- Holds an angle encoder that reads the gear of a slewing ring through a pinion.
- Datum: encoder axis, at the underside of the thick steel seat beside it.
- The encoder stands upright in an open slot of the seat, 64 mm wide, with its flange level with the seat's underside. The flange is 58 mm in diameter, with a 36 mm pilot pointing down and three M4 threads on a 48 mm circle.
- The seat offers two M6 threads from below, at (62, -25) and (62, 35).
- The ring's axis is at (-114, -256), and its tooth tips pass 36 mm from the encoder axis.
- The mesh has to be set at assembly by a few tenths of a millimetre.
- It carries the encoder's 0.3 kg, the 0.6 kg of the steel pinion on its shaft and a few newtons from the teeth, in oily air.
- 160 a year.

Encoder flange and seat lie in one plane, so a flat plate screwed under both is enough, with no bend and no machining. I cut it by laser from 3 mm mild steel and zinc plate it against the damp and oil. The load is 9 N of weight and a few newtons from the teeth, so 3 mm is ample.

Round the encoder the plate is a disc of 64 mm. That covers the flange and stays 4 mm clear of the ring's teeth. From there a rounded tab, 80 mm wide, reaches past the slot's edge to the two seat screws, which stand 60 mm apart to hold it square.

The pilot hole is 36.2 mm. The three encoder holes are 4.5 mm and the two seat holes 6.6 mm. The seat holes give the M6 screws 0.3 mm of play each way, and that is how the pinion's mesh is set before they are tightened.

CAD program (build123d, mm):

```python
"""Encoder plate. z = 0 is its underside, 3 mm below the datum; its top, z = 3, bears on the encoder's flange and the seat."""

import math
from build123d import *

ENCODER_D = 58
ENCODER_PILOT = 36
ENCODER_PCD = 48
ENCODER_PLATE_T = 3
ENCODER_EARS = ((62, -25), (62, 35))
CLEAR = {3: 3.4, 4: 4.5, 5: 5.5, 6: 6.6, 8: 9, 10: 11, 12: 13.5, 16: 17.5, 20: 22}
DOWN = (Align.CENTER, Align.CENTER, Align.MAX)


def polar(r, angle):
    return r * math.cos(math.radians(angle)), r * math.sin(math.radians(angle))


def bolt_circle(d, count, start=None):
    return [polar(d / 2, (180 / count if start is None else start) + 360 * i / count) for i in range(count)]


def holes(plane, points, d, depth):
    """Round holes that go into the part from a plane."""
    with Locations(*[plane.location * Pos(p) for p in points]):
        Cylinder(d / 2, depth, align=DOWN, mode=Mode.SUBTRACT)


def level(z):
    return Plane.XY.offset(z)


with BuildPart() as p:
    with BuildSketch() as s:
        Circle(ENCODER_D / 2 + 3)
        with Locations((ENCODER_EARS[0][0] / 2 + 10, 5)):
            RectangleRounded(ENCODER_EARS[0][0], 80, 10)
        Circle(ENCODER_PILOT / 2 + 0.1, mode=Mode.SUBTRACT)
    extrude(amount=ENCODER_PLATE_T)
    holes(level(ENCODER_PLATE_T), bolt_circle(ENCODER_PCD, 3), CLEAR[4], ENCODER_PLATE_T)
    holes(level(ENCODER_PLATE_T), ENCODER_EARS, CLEAR[6], ENCODER_PLATE_T)

result = p.part
```
